A hose connector, 70 mm in outside diameter, plugs into this piece at a dust extractor's inlet and is clamped by an M8 hand screw from above. Take the bore's axis and the face on which a shut-off gate slides as the datum. Behind that face runs the 2 mm gate, and 2.8 mm behind it lies the inlet body: 104 wide, 96 high, with a 63 mm bore and M5 threads at 44 mm to each side, 35 mm up and down. The gate has an upright slot, 11.4 mm wide, 44 mm to the right, and a recess in its left edge, cut to 38.3 mm from the axis. In its middle position both reach from 76 below to 93 above the axis. This piece must guide the gate and stop it 45 mm down and 35 mm up. Hoses get tugged sideways with 200 N. Annual need: 2,000.

One casting can hold the hose, guide the gate and stop it. I choose A356 aluminium, gravity die-cast, since the ribs, boss and guides then come out of the die.

A 104 × 96 × 5 mm flange matches the inlet body. Two guides, 10 mm wide and 2.8 mm high, stand on its back and run in the gate's slot and recess with 0.7 mm play. They reach from 41 below to 48 above the axis, so the ends of both meet them at exactly 35 up and 45 down. The M5 screws pass through the guides and clamp them on the body, which leaves the gate free. Without draft the guides' sides would drag in the die, so they have 2°. This takes 0.1 mm off each side at the inlet body and nothing at the root, where the gate meets its stops.

The bore is 70 mm, opening to 71.6 at the mouth as draft, and steps down to 63 to stop the connector 5 mm from the face. A boss 27 mm from the face gives the hand screw about 8 mm of thread. Ribs stiffen the tube's root against the tugging hose.

CAD program (OpenSCAD, mm):

```openscad
// Socket.

$fn = 192;
eps = 0.01;

PLATE = 2;
CLEAR_5 = 5.5; // clearance hole
BORE = 63;
FACE = [104, 96];
FACE_SCREW = [44, 35];
FACE_SCREWS = [for (i = [-1, 1], k = [-1, 1]) [i * FACE_SCREW[0], k * FACE_SCREW[1]]];
// takes a 70 mm hose connector
SOCKET_BORE = 70;
SOCKET_D = 77;
SOCKET_L = 53;
SOCKET_FLANGE = 5;
GUIDE_W = 10;
GUIDE_ENDS = [-41, 48];
GATE_GAP = PLATE + 0.8;
KNOB_AT = 27;
KNOB_SEAT = 44;
SIDES = [1, -1];

r = SOCKET_D / 2;
t = SOCKET_FLANGE;
bore = SOCKET_BORE / 2;

module rounded_rect(size, radius) {
    offset(r = radius) square(size - 2 * [radius, radius], center = true);
}

// Convex outline, full size at z = 0 and narrower toward h; root sinks it into the body below.
module drafted(h, taper, root = 0) {
    hull() {
        translate([0, 0, -root]) linear_extrude(root + eps) children();
        translate([0, 0, h - eps]) linear_extrude(eps) offset(delta = -h * tan(taper)) children();
    }
}

module ribs() {
    intersection() {
        union() {
            for (rib = [[0, 4, 12], [180, 4, 12], [270, 4, 8], [238, 10, 8], [302, 10, 8]])
                rotate(rib[0])
                    translate([0, 0, t])
                        drafted(22, 2, root = eps)
                            translate([0, -rib[1] / 2]) square([r + rib[2], rib[1]]);
        }
        translate([0, 0, t - eps]) cylinder(h = 22 + eps, r1 = r + 12, r2 = r - 2);
    }
}

// conical tube, still solid, with a fillet where it meets the flange
module tube() {
    fillet = 2;
    slope = atan(1 / SOCKET_L);
    x = r + 1 - (t + fillet) / SOCKET_L + fillet / cos(slope);
    steps = 24;
    rotate_extrude()
        polygon(concat(
            [[0, t / 2], [x, t / 2]],
            [for (i = [0:steps])
                let (a = 270 - i * (90 - slope) / steps)
                [x + fillet * cos(a), t + fillet + fillet * sin(a)]],
            [[r, SOCKET_L], [0, SOCKET_L]]
        ));
}

// boss for the knob
module boss() {
    translate([0, 0, t])
        drafted(KNOB_AT + 10 - t, 1, root = eps)
            polygon([[-17, r - 6], [17, r - 6], [10, KNOB_SEAT], [-10, KNOB_SEAT]]);
}

// guides and stops of the gate, full size at the root
module guides() {
    for (s = SIDES)
        translate([s * FACE_SCREW[0], (GUIDE_ENDS[0] + GUIDE_ENDS[1]) / 2, 0])
            mirror([0, 0, 1])
                drafted(GATE_GAP, 2, root = eps)
                    rounded_rect([GUIDE_W, GUIDE_ENDS[1] - GUIDE_ENDS[0]], 3);
}

// the bore, with a rounded corner at the seat of the hose connector
module inside() {
    fillet = 1.5;
    slope = atan(0.8 / (SOCKET_L - t));
    x = bore + fillet * (tan(slope) - 1 / cos(slope));
    rotate_extrude() {
        polygon([
            [0, -eps], [BORE / 2, -eps], [BORE / 2, 0], [BORE / 2 + 0.4, t],
            [BORE / 2 + 0.4, t + eps], [0, t + eps]
        ]);
        hull() {
            translate([x, t + fillet]) circle(fillet);
            polygon([[0, t], [x, t], [bore + 0.8, SOCKET_L + eps], [0, SOCKET_L + eps]]);
        }
    }
}

// The socket before its holes. Origin: on the face that the gate slides on; z toward the mouth, y up.
module socket_casting() {
    difference() {
        union() {
            drafted(t, 3) rounded_rect(FACE, 6);
            tube();
            ribs();
            boss();
            guides();
        }
        inside();
    }
}

module screw_holes() {
    for (p = FACE_SCREWS)
        translate(p) cylinder(h = 20, d = CLEAR_5, center = true);
}

module knob_hole() {
    translate([0, SOCKET_D / 2, KNOB_AT])
        rotate([90, 0, 0])
            cylinder(h = 30, d = 8, center = true);
}

difference() {
    socket_casting();
    screw_holes();
    knob_hole();
}
```
